Each of five cabinet doors carries two small bought parts on its inside: the strike plate of a magnetic catch, and the coded key of a safety switch. The door is only 2 mm sheet, too thin for their threads, and no screw may show outside. Design what goes between.

Across, measure from the hinge line. The strike, 42 x 18 x 4, is centred at 300, and the key, 44 x 18, at 215. Each has two countersunk M4 x 8 screws, 28 apart, which pass through 4 mm.

The middle of both lies 19 from the face of the frame's rail. The door's folded edge and its bend take up the first 7 from that rail.

In depth, the catch's face is 12 behind the door's outer face, and the strike must just meet it.

The catch pulls with 40 N each time the door opens. Doors hang on the left and on the right. 50 a year.

The depth fixes the thickness: 12, less 2 for the door and 4 for the strike, leaves 6. The M4 x 8 screws then reach 4 into the pad and end 2 short of the door's sheet, so nothing shows outside. Each of the strike's two screws carries 20 N, which is little for 4 mm of thread in aluminium.

One bar, 140 x 20, carries both parts. It keeps strike and key 85 apart without measuring on the door, and needs placing only once. Its width of 20 backs the 18 wide parts and leaves 2 to the bend of the door's edge.

It is cut by laser from 6 mm 5052, the same alloy as the door, so it can be welded on. The four M4 threads go right through and are tapped in a jig. As they lie on the middle line, the pad can be turned over for a door that hangs on the other side. The corners are rounded to 2.

CAD program (CadQuery, mm):

```python
"""Door pad.

x counts from the hinge line; y = 0 is the pad's middle line, 19 from the rail's face;
z = 0 lies on the inside of the door's sheet, 2 behind its outer face, and z points into the cabinet."""

import cadquery as cq

SIDES = (-1, 1)
PAD_T = 6  # carries strike and switch key
CATCH_U, SWITCH_U = 300, 215  # from the hinge line

x0, x1 = SWITCH_U - 30, CATCH_U + 25

pad = (
    cq.Workplane("XY", origin=((x0 + x1) / 2, 0, 0))
    .rect(x1 - x0, 20)
    .extrude(PAD_T)
    .edges("|Z")
    .fillet(2)
)

holes = (
    cq.Workplane("XY")
    .pushPoints([(u + s * 14, 0) for u in (CATCH_U, SWITCH_U) for s in SIDES])
    .circle(4 / 2)
    .extrude(PAD_T)
)

result = pad.cut(holes)
```
